This part locks a centrifuge's lid by hooking over a hardened, 2 mm thick striker bar that comes down with the lid and pushes it aside on closing. Measured from its 4 mm pivot, x toward the solenoid and y up, the bar's top edge lies at (0, 43); a fixed 4 mm guide pin stands at (0, 28); the solenoid's 3 mm pin at (-6, -54) moves 5 mm in x to open; a 1 mm release cord pulls at (-6, -72); a switch lever at (9, -32) must be pushed as the hook leaves home; and two counterweights covering x -10.5 to 15, y 6 to 36.5 ride on 3 mm pins at (-5, 14) and (8, 14). Pivot shoulder and clip leave 1.75 mm for its thickness, 200 N at the lid's edge loads the hook with 200 x 251 / 233 = 215 N, and 4,000 are made a year.

A pull on the lid must not open the lock, so the hook stands right above the pivot: the 215 N has next to no lever to turn the catch. All the work lies in one plane, so the catch is laser cut from 1.5 mm sheet. It rubs on a hardened bar, hence C45, hardened and given a coat that holds dry lubricant.

The neck below the hook is 7.6 mm wide and stands 6.7 mm beside the load. It sees 215 x 6.7 / 14.4 + 215 / 11.4 = 119 N/mm², little for hardened steel. The hook's top slopes at 41° from the vertical, so the closing bar wedges it aside.

The solenoid's 5 mm at 54 mm swings the catch 5.3° and moves the hook 4 mm. An upright slot there lets the pin run straight while the catch turns. A 7.2 x 4.8 mm slot round the guide pin stops the hook at home and leaves 0.6 mm spare when open. A 4 mm wide finger works the switch.

The part in CadQuery (millimetres):

```python
"""Catch."""

import cadquery as cq

LID_Z = 158.5
STRIKER_WINDOW = [(-2.3, -17.5), (2.4, -17.5), (2.7, -10), (-1.6, -10)]
LOCK_T = 1.5
PIVOT_Y = 98
GUIDE_Y = 126
CORD_Y = 26
HOOK_X = 1.6
CHEEK_X = (-10.5, 15)
CHEEK_Y = (6, 36.5)
CHEEK_PINS = [(-5, 14), (8, 14)]
PIVOT_D = 4
PLUNGER_X = -6
PLUNGER_Y = 44
LEVER_ROOT = (-8.6, 7.6)
LEVER_L = 36
LEVER_ANGLE = 12.5
CATCH_SWITCH_AT, LEVER_PRESS = (21.5, 91), 4.5  # set to break when the hook is 1 mm out of home
CATCH_SWITCH = cq.Location((CATCH_SWITCH_AT[0], CATCH_SWITCH_AT[1] - PIVOT_Y, 0), (0, 0, 1), 90) * cq.Location((0, 0, 0), (0, 1, 0), 180)
CATCH_LEVER = CATCH_SWITCH * cq.Location((*LEVER_ROOT, 0), (0, 0, 1), LEVER_ANGLE - LEVER_PRESS)

(left, right), (foot, top) = CHEEK_X, CHEEK_Y
cheek = (
    cq.Workplane("XY")
    .moveTo((left + right) / 2, (foot + top) / 2)
    .rect(right - left, top - foot)
    .extrude(LOCK_T)
    .edges("|Z")
    .fillet(1)
)

hook, tail, back, front = LID_Z + STRIKER_WINDOW[0][1] - PIVOT_Y + 0.05, CORD_Y - PIVOT_Y - 3.5, PLUNGER_X - 4.5, PLUNGER_X + 3.1
finger = (CATCH_LEVER * cq.Location((LEVER_L - 2, 2.15, 0))).toTuple()[0][:2]

# works the catch switch
arm = (
    cq.Workplane("XY")
    .moveTo((PLUNGER_X + finger[0]) / 2, finger[1])
    .slot2D(finger[0] - PLUNGER_X + 4, 4)
    .extrude(LOCK_T)
)

catch = (
    cq.Workplane("XY")
    .polyline([(back, tail), (front, tail), (front, hook), (HOOK_X, hook), (HOOK_X, hook + 0.8), (front, hook + 6), (back, hook + 6)])
    .close()
    .extrude(LOCK_T)
    .edges("|Z")
    .edges("<Y or >Y")
    .fillet(2)
    .union(cq.Workplane("XY").circle(7).extrude(LOCK_T))
    .union(cheek)
    .union(arm)
)

holes = (
    cq.Workplane("XY")
    .pushPoints(CHEEK_PINS)
    .circle(1.5)
    .moveTo(0, 0)
    .circle(PIVOT_D / 2 + 0.1)
    .moveTo(1.6, GUIDE_Y - PIVOT_Y)  # the fixed guide pin guides the hook and stops it
    .slot2D(PIVOT_D + 3.2, PIVOT_D + 0.8)
    .moveTo(PLUNGER_X, PLUNGER_Y - PIVOT_Y)
    .slot2D(5.5, 3.2, 90)
    .moveTo(PLUNGER_X, CORD_Y - PIVOT_Y)
    .circle(1)
    .extrude(LOCK_T)
)

result = catch.cut(holes)
```
